Subject: rails between front and rear posts, 6,000 a year

Every cubicle side has five of these at different heights, welded between posts whose faces lie at y 50 and 530 from the frame's face. The frame is 580 deep. One part should serve left and right sides.

Side sheets lie against the rail 40 mm in from the cubicle's side. Sheets, decks and partitions are held by M5 screws at y 90, 230, 290, 350 and 430, at the rail's mid-height.

On the lowest rails, an earth bar lies on top and is bolted with M8 at y 305, 20 mm from the cubicle's side. A neutral bar's insulator stands at y 86 on the same line, with an M6 bolt from below. Both need access from underneath before the cubicles are joined.

The heaviest load is an air circuit breaker of 70 kg on a deck between two rails. The room is dry.

A channel with its web toward the cubicle gives the sheets a flat seat, and its open side lets a hand reach the nuts and bolts under the top flange. It is 40 mm high, 36 wide and 480 long, laser-cut and folded from 2.28 mm mild steel. It is coated with the welded frame, with the earth bar's seat masked for contact.

For the other side the rail is turned half round, so every fixing is repeated from the rear: y becomes 580 - y. The five screw positions then make seven M5 threads, since three of them fall on one another. The top flange has two 9 mm and two 6.6 mm holes for the same reason. Sixteen 9 mm holes fill the rest of a 20 mm grid.

Half a breaker at mid-length bends the rail with 343 x 480 / 4 = 41 N m. On about 2,600 mm³, with a hole in the flange, that is 16 MPa.

The part in OpenSCAD (millimetres):

```openscad
/* Side rail. */

$fn = 96;
eps = 0.01;

DEPTH = 580;
FRAME_T = 2.28;
FRAME_THREAD = 5;
POST_W = 40;
POST_D = 50;
GRID = 20;  // modular holes
GRID_HOLE = 9;
RAIL_H = 40;
RAIL_W = 36;
REAR_RAIL_Y = DEPTH - POST_D;
BREAKER_BACK = 335;  // faces of the partitions
BAY_BACK = 415;
FLANGE_HOLE = 15;  // from a flange's heel to its holes
DECK_SCREW_YS = [90, 230];
EARTH_SCREW_Y = 290;
SIDE_SCREW_YS = concat(DECK_SCREW_YS, [EARTH_SCREW_Y, BREAKER_BACK + FLANGE_HOLE, BAY_BACK + FLANGE_HOLE]);
EARTH_Y = 305;
NEUTRAL_Y = 86;
EARTH_HOLE = 9;
NEUTRAL_HOLE = 6.6;

RAIL_TAPPED_YS = concat(SIDE_SCREW_YS, [for (y = SIDE_SCREW_YS) DEPTH - y]);  // one rail serves both sides
GRID_YS = [for (y = [POST_D + GRID : GRID : REAR_RAIL_Y - 1]) if (len(search(y, RAIL_TAPPED_YS)) == 0) y];

half = RAIL_H / 2;

// The section of the folded sheet, open toward -x; the inside radius is one thickness.
module section() {
    module bend(r) {
        offset(r = r)
            translate([0, -half + 2 * FRAME_T])
                square([POST_W - 2 * FRAME_T, RAIL_H - 4 * FRAME_T]);
    }

    intersection() {
        translate([POST_W - RAIL_W, -half - eps])
            square([RAIL_W + eps, RAIL_H + 2 * eps]);
        difference() {
            bend(2 * FRAME_T);
            bend(FRAME_T);
        }
    }
}

module web_holes(d, ys) {
    for (y = ys)
        translate([POST_W - FRAME_T - eps, y, 0])
            rotate([0, 90, 0])
                cylinder(d = d, h = FRAME_T + 2 * eps);
}

module flange_holes(d, ys) {
    for (y = ys)
        translate([POST_W / 2, y, 0])
            cylinder(d = d, h = half + eps);
}

difference() {
    translate([0, REAR_RAIL_Y, 0])
        rotate([90, 0, 0])
            linear_extrude(height = REAR_RAIL_Y - POST_D)
                section();

    web_holes(GRID_HOLE, GRID_YS);
    web_holes(FRAME_THREAD, RAIL_TAPPED_YS);
    flange_holes(EARTH_HOLE, [EARTH_Y, DEPTH - EARTH_Y]);
    flange_holes(NEUTRAL_HOLE, [NEUTRAL_Y, DEPTH - NEUTRAL_Y]);
}
```
